The middle housing of a waterproof model-car servo carries the motor below and the gears above. x runs from the output axis toward the motor, z from the servo's underside.

- Joints at z 3 and 38.5, each with a 48 x 1 O-ring; four 2.5 mm screws at x −12 and 48, y ±12; 3.5 mm dowels round those at (−12, −12) and (48, 12)
- Motor 24.4 x 27: face at z 33, x 28.1; boss 6.4; two M2 screws 17 apart; 4.4 mm pinion up to z 39.6
- Potentiometer 12 x 12 x 6: face at z 33, x 0; 6.8 mm bush, 5 high, and 3 mm shaft upward; lug at z 27 to 28.2 with a 2.2 x 6 thread-forming screw at x −8.6
- Bearing 8 x 16 x 5: underside at z 42.4, x 0; 385 N sideways
- 3 mm pin at x 16.1 in a 5.5 mm bush, z 34.3 to 37.3
- 2 mm pin at x 29.85, from z 40.8; a gear hollowed to 10 mm turns around it from z 40, closed at 44.9
- 20.8 mm gear at x 16.1, z 37.4 to 39.4
- Circuit board 25 x 25, its two corners at the cable end cut off by 5.3 mm: top at z 16, x 2
- Cable boot through the wall at x −15, lower joint
- Passes a 67 x 31 opening
- IP67; 20,000 a year

At this volume, with so many seats in one piece, I mould it in PA6-GF30. A 2 mm deck at z 33 to 35 splits it into two rooms, each cored from its own side.

The outside is 66 x 30 mm with 2.25 mm walls. That leaves about 25 mm at the deck for the 24.4 mm motor.

The 2 mm pin stands only 1.75 mm from the motor's axis, above its pinion. So an 8.8 mm hood covers the pinion, open toward the 20.8 mm gear, and grips the pin over about 3.5 mm.

The bearing sits on a 10.6 mm hollow post, which lets the potentiometer's shaft through. Three 2 mm braces run from the post to the walls, so that the deck does not take the 385 N alone.

The upper joint has a 0.75 mm groove, which squeezes the 1 mm ring by 25%, and a 1.2 mm locating lip. The screw channels lie outside the seal and are cored from both ends. A tapered notch at the lower joint takes the boot.

The model, in build123d:

```python
"""Middle case. Here x runs from the middle of the case, so the output axis lies at x = -18; z runs from the servo's underside."""

from collections import namedtuple
from math import radians, sqrt, tan
from build123d import *

CASE_L, CASE_W, CASE_R = 66, 30, 2
DRAFT = 0.5
SHOW_DRAFT = 1
LOW_JOINT_Z = 3
TOP_JOINT_Z = 38.5
SEAM_CHAMFER = 0.2
INSIDE_R = 0.6
SEAL_L = 62.6
SEAL_W = 26.6
SEAL_CORNER = 7.7
SEAL_R = 2.5
GROOVE_W, GROOVE_H, LIP_T, LIP_H, LIP_PLAY, LEAD_IN = 1.3, 0.75, 0.9, 1.2, 0.1, 0.3
WALL_LINE, LIP_LINE = -GROOVE_W / 2 + LIP_PLAY, -GROOVE_W / 2 - LIP_T
SCREW_PITCH = (60, 24)
SCREW_HOLE = 2.8
SCREW_MEET_Z = 21
DOWEL_D = 3.5
DOWEL_L = 6
DOWEL_PROUD = 2
DOWEL_PRESS = 0.05
DOWELS_AT, DOWEL_Z = [(i * SCREW_PITCH[0] / 2, i * SCREW_PITCH[1] / 2) for i in (-1, 1)], TOP_JOINT_Z + DOWEL_PROUD - DOWEL_L
Teeth = namedtuple("Teeth", "module count shift tip angle backlash root_r", defaults=(20, 0.02, 0))
MOTOR_PINION, WHEEL_A = Teeth(0.3, 12, 0.3, 4.38, 20, 0.03), Teeth(0.3, 68, -0.3, 20.82, 20, 0.03)
PINION_AB, WHEEL_BC = Teeth(0.5, 11, 0.5, 6.9), Teeth(0.5, 44, -0.5, 22.5, 20, 0.06)
PINION_C, OUTPUT_WHEEL = Teeth(0.7, 12, 0.3, 10.2), Teeth(0.7, 34, -0.3, 24.78, 20, 0.03, 0.25)


def centres(pinion, wheel):
    return pinion.module * (pinion.count + wheel.count) / 2


OUTPUT_X = -18
CENTRE_X = OUTPUT_X + centres(PINION_C, OUTPUT_WHEEL)
SECOND_X = CENTRE_X + centres(PINION_AB, WHEEL_BC)
MOTOR_X = CENTRE_X + centres(MOTOR_PINION, WHEEL_A)
END_PLAY = 0.1
GEAR_A_Z = 37.4
WHEEL_B_Z = 40
BELL_H = 7.9
PINION_B_SEAT = 3
PINION_B_Z = WHEEL_B_Z + BELL_H - PINION_B_SEAT
CENTRE_PIN_D = 3
CENTRE_PIN_Z = 33.8
SECOND_PIN_D = 2
SECOND_PIN_Z = 40.8
INSERT_D = 5.5
INSERT_L = 3
INSERT_PROUD = 0.3
INSERT_BOSS_D = 8.4
LOW_INSERT_Z = GEAR_A_Z - END_PLAY - INSERT_L
PLASTIC_PRESS = 0.05
PIN_PRESS = 0.02
PIN_CLEAR = 0.12
OUTPUT_Z = 43.4
Bearing = namedtuple("Bearing", "d t ring relief")
BEARING_BORE = 8
LOW_BEARING = Bearing(16, 5, 10, 14.4)
BEARING_PRESS = 0.02
SKIRT_H = 1
LOW_BEARING_Z = OUTPUT_Z - SKIRT_H
DECK_UNDER_Z, DECK_Z = 33, 35
POST_D, POST_Z, POST_SHOULDER_D, POST_BORE, POST_BORE_Z, POST_HOLE = 10.6, 41.6, 9.6, 7, 38.6, 3.6
POST_TOP_Z = LOW_BEARING_Z + LOW_BEARING.t - 0.2
BRACE_T, BRACE_H, BRACE_R = 2, 4.4, 1
HOOD_D, HOOD_Z, HOOD_BORE, HOOD_BORE_Z, GEAR_CLEAR = 8.8, PINION_B_Z - END_PLAY, 5.2, 39.9, 0.4
WEB_T, PARTITION_X, PARTITION_H = 1.2, 23.1, 14
MOTOR_BOSS_D = 6.4
MOTOR_SCREW_PITCH = 17
MOTOR_SCREW_D = 2
POT_W = 12
POT_H = 6
POT_LUG_X = -8.6
POT_LUG_T = 1.2
POT_BOSS_D = 4.6
POT_SCREW_L = 6
POT_PILOT = 1.85
POT_FENCE_L = 8
POT_FENCE_H = 3
BOARD_X = -16
BOARD_Z = 15
BOARD_L = 25
BOARD_T = 1
LEDGE_X = (-22.4, -4.2)
LEDGE_Y = 10.8
NOTCH_W = 7.6
NOTCH_H = 3
NOTCH_R = 1
NOTCH_TAPER = 5
UP = (Align.CENTER, Align.CENTER, Align.MIN)
DOWN = (Align.CENTER, Align.CENTER, Align.MAX)


def level(z):
    return Plane.XY.offset(z)


def lean(height, angle=DRAFT):
    """How far a drafted wall moves over its height."""
    return height * tan(radians(angle))


def panel(xs, ys, radius=0):
    """A rectangle between two x and two y."""
    with BuildSketch() as outline:
        with Locations((sum(xs) / 2, sum(ys) / 2)):
            Rectangle(xs[1] - xs[0], ys[1] - ys[0])
        if radius:
            fillet(outline.vertices(), radius)
    return outline.sketch


def seal_line(out=0):
    """The octagon of the case seals, moved outward."""
    with BuildSketch() as outline:
        Rectangle(SEAL_L + 2 * out, SEAL_W + 2 * out)
        chamfer(outline.vertices(), SEAL_CORNER + out * (2 - sqrt(2)))
        fillet(outline.vertices(), SEAL_R + out)
    return outline.sketch


def half_section(points):
    """A turned outline through (diameter, z) points, ready to revolve."""
    with BuildSketch(Plane.XZ) as section:
        with BuildLine():
            Polyline([(d / 2, z) for d, z in points], close=True)
        make_face()
    return section.sketch


def notch(inset=0):
    """The boot's notch, standing on the joint face; its sides and top moved inward."""
    with BuildSketch() as outline:
        Trapezoid(NOTCH_W - 2 * inset, NOTCH_H - inset, 90 - NOTCH_TAPER, align=(Align.CENTER, Align.MIN))
        fillet(outline.vertices().group_by(Axis.Y)[-1], NOTCH_R - inset)
    return outline.sketch


with BuildPart() as case:
    with BuildSketch(level(LOW_JOINT_Z)):
        RectangleRounded(CASE_L, CASE_W, CASE_R)
    extrude(amount=TOP_JOINT_Z - LOW_JOINT_Z, taper=DRAFT)
    chamfer(case.edges().group_by(Axis.Z)[-1], SEAM_CHAMFER / 2)

    # Seal groove, locating lip and the well of the first gear
    extrude(level(TOP_JOINT_Z - GROOVE_H) * seal_line(GROOVE_W / 2), amount=GROOVE_H, mode=Mode.SUBTRACT)
    extrude(level(TOP_JOINT_Z - GROOVE_H) * seal_line(-GROOVE_W / 2), amount=GROOVE_H + LIP_H)
    chamfer(case.edges().group_by(Axis.Z)[-1], LEAD_IN)
    extrude(level(TOP_JOINT_Z + LIP_H) * seal_line(LIP_LINE), amount=DECK_Z - TOP_JOINT_Z - LIP_H, taper=SHOW_DRAFT, mode=Mode.SUBTRACT)
    fillet(case.edges().filter_by_position(Axis.Z, DECK_Z - 0.01, DECK_Z + 0.01), INSIDE_R)

    # Room for motor, potentiometer and board, and the boot's notch.
    extrude(level(LOW_JOINT_Z) * seal_line(WALL_LINE), amount=DECK_UNDER_Z - LOW_JOINT_Z, taper=DRAFT, mode=Mode.SUBTRACT)
    fillet(case.edges().filter_by_position(Axis.Z, DECK_UNDER_Z - 0.01, DECK_UNDER_Z + 0.01), INSIDE_R)
    extrude(Pos(-CASE_L / 2, 0, LOW_JOINT_Z) * (Plane.YZ * notch()), amount=3, mode=Mode.SUBTRACT)

    # Hood over the motor pinion, open toward gear A; it carries the second pin
    with BuildPart() as hood:
        with BuildSketch(level(DECK_Z)):
            with Locations((SECOND_X, 0)):
                Circle(HOOD_D / 2)
            with Locations((CENTRE_X, 0)):
                Circle(WHEEL_A.tip / 2 + GEAR_CLEAR, mode=Mode.SUBTRACT)
        extrude(amount=HOOD_Z - DECK_Z, taper=DRAFT)
    with Locations((MOTOR_X, 0, DECK_UNDER_Z)):
        Cylinder(MOTOR_BOSS_D / 2 + 0.03, DECK_Z - DECK_UNDER_Z, align=UP, mode=Mode.SUBTRACT)
        Cone(MOTOR_BOSS_D / 2 + LEAD_IN, MOTOR_BOSS_D / 2 - LEAD_IN, 2 * LEAD_IN, align=UP, mode=Mode.SUBTRACT)
        Cone(HOOD_BORE / 2 + lean(HOOD_BORE_Z - DECK_UNDER_Z, SHOW_DRAFT), HOOD_BORE / 2, HOOD_BORE_Z - DECK_UNDER_Z, align=UP, mode=Mode.SUBTRACT)
        with GridLocations(0, MOTOR_SCREW_PITCH, 1, 2):
            Cylinder(MOTOR_SCREW_D / 2 + 0.15, DECK_Z - DECK_UNDER_Z, align=UP, mode=Mode.SUBTRACT)
    with Locations((SECOND_X, 0, HOOD_Z)):
        Cylinder((SECOND_PIN_D - PIN_PRESS) / 2, HOOD_Z - SECOND_PIN_Z, align=DOWN, mode=Mode.SUBTRACT)
        Cone(SECOND_PIN_D / 2 - LEAD_IN, SECOND_PIN_D / 2 + LEAD_IN, 2 * LEAD_IN, align=DOWN, mode=Mode.SUBTRACT)

    # Seat of the centre pin's insert
    rim = LOW_INSERT_Z + INSERT_L - INSERT_PROUD
    with Locations((CENTRE_X, 0, rim)):
        Cone(INSERT_BOSS_D / 2 + 0.1, INSERT_BOSS_D / 2, rim - DECK_Z, align=DOWN)
        Cylinder((INSERT_D - PLASTIC_PRESS) / 2, rim - LOW_INSERT_Z, align=DOWN, mode=Mode.SUBTRACT)
        Cylinder((CENTRE_PIN_D + PIN_CLEAR) / 2, rim - CENTRE_PIN_Z, align=DOWN, mode=Mode.SUBTRACT)
        Cone(INSERT_D / 2 - LEAD_IN, INSERT_D / 2 + LEAD_IN, 2 * LEAD_IN, align=DOWN, mode=Mode.SUBTRACT)

    # Post of the lower bearing, bored for the potentiometer; three braces rise from the walls to its shoulder and are rounded into it
    into_lip, foot = LIP_LINE + LIP_T / 2, DECK_Z + BRACE_H
    axis = Axis((OUTPUT_X, 0, 0), (0, 0, 1))
    with BuildPart() as braces:
        with BuildSketch(level(DECK_Z)) as plan:
            with Locations((OUTPUT_X, 0)):
                Circle(POST_D / 2)
                Rectangle(BRACE_T, SEAL_W + 2 * into_lip)
            add(panel((-SEAL_L / 2 - into_lip, OUTPUT_X), (-BRACE_T / 2, BRACE_T / 2)))
            fillet(plan.vertices().filter_by_position(Axis.X, OUTPUT_X - POST_D / 2, OUTPUT_X + BRACE_T)
                   .filter_by_position(Axis.Y, -POST_D / 2, POST_D / 2), BRACE_R)
        extrude(amount=POST_Z - DECK_Z, taper=DRAFT)
        slope = [(POST_D, POST_Z), (SEAL_W + 2 * (LIP_LINE - LEAD_IN), foot), (CASE_W, foot), (CASE_W, POST_Z)]
        revolve(Pos(OUTPUT_X) * half_section(slope), axis, mode=Mode.SUBTRACT)
    seat, top = BEARING_BORE + BEARING_PRESS, POST_TOP_Z
    post = [(0, DECK_Z), (POST_D + 0.2 + 2 * INSIDE_R, DECK_Z), (POST_D + 0.2, DECK_Z + INSIDE_R), (POST_D, POST_Z),
            (POST_SHOULDER_D, LOW_BEARING_Z), (seat, LOW_BEARING_Z), (seat, top - LEAD_IN), (seat - 2 * LEAD_IN, top), (0, top)]
    revolve(Pos(OUTPUT_X) * half_section(post), axis)
    bore = [(0, DECK_UNDER_Z), (POST_BORE + 2 * LEAD_IN, DECK_UNDER_Z), (POST_BORE, DECK_UNDER_Z + LEAD_IN), (POST_BORE - 0.14, POST_BORE_Z),
            (POST_HOLE, POST_Z), (POST_HOLE - 0.2, top), (0, top)]
    revolve(Pos(OUTPUT_X) * half_section(bore), axis, mode=Mode.SUBTRACT)

    # Under the deck: the potentiometer's fences and screw boss, a partition behind the motor, the board's ledges
    with BuildSketch(level(DECK_UNDER_Z)):
        with Locations((OUTPUT_X, 0)):
            with GridLocations(0, POT_W + WEB_T + 0.2, 1, 2):
                Rectangle(POT_FENCE_L, WEB_T)
    extrude(amount=-POT_FENCE_H, taper=SHOW_DRAFT)
    with Locations((OUTPUT_X + POT_LUG_X, 0, DECK_UNDER_Z - POT_H + POT_LUG_T)):
        Cone(POT_BOSS_D / 2, POT_BOSS_D / 2 + 0.1, POT_H - POT_LUG_T, align=UP)
        Cone(POT_PILOT / 2, POT_PILOT / 2 - 0.06, POT_SCREW_L - POT_LUG_T + 0.6, align=UP, mode=Mode.SUBTRACT)
    with BuildSketch(level(DECK_UNDER_Z)):
        with Locations((PARTITION_X + WEB_T / 4, 0)):
            Rectangle(WEB_T + 2 * lean(PARTITION_H), SEAL_W)
    extrude(amount=-PARTITION_H, taper=DRAFT)
    ledge = DECK_UNDER_Z - BOARD_Z - BOARD_T
    with BuildSketch(level(DECK_UNDER_Z)):
        for x in LEDGE_X:
            add(panel((x - WEB_T / 2 - lean(ledge), x + WEB_T / 2 + lean(ledge)), (LEDGE_Y - lean(ledge), SEAL_W / 2)))
        mirror(about=Plane.XZ)
    extrude(amount=-ledge, taper=DRAFT)
    stop = BOARD_X + BOARD_L / 2 + 0.1
    with BuildSketch(level(DECK_UNDER_Z)):
        add(panel((stop - lean(ledge), stop + WEB_T + lean(ledge)), (LEDGE_Y - lean(ledge), SEAL_W / 2)))
        mirror(about=Plane.XZ)
    extrude(amount=BOARD_Z - 0.5 - DECK_UNDER_Z, taper=DRAFT)

    # Screw channels, cored from both ends
    with Locations((0, 0, SCREW_MEET_Z)):
        with GridLocations(*SCREW_PITCH, 2, 2):
            below, above = SCREW_MEET_Z - LOW_JOINT_Z, TOP_JOINT_Z - SCREW_MEET_Z
            Cone(SCREW_HOLE / 2 + lean(below), SCREW_HOLE / 2, below, align=DOWN, mode=Mode.SUBTRACT)
            Cone(SCREW_HOLE / 2, SCREW_HOLE / 2 + lean(above), above, align=UP, mode=Mode.SUBTRACT)

    # Seats of the dowels, whose chamfered ends lead them in
    with Locations([(x, y, DOWEL_Z) for x, y in DOWELS_AT]):
        Cylinder((DOWEL_D - DOWEL_PRESS) / 2, DOWEL_L, align=UP, mode=Mode.SUBTRACT)

result = case.part
```
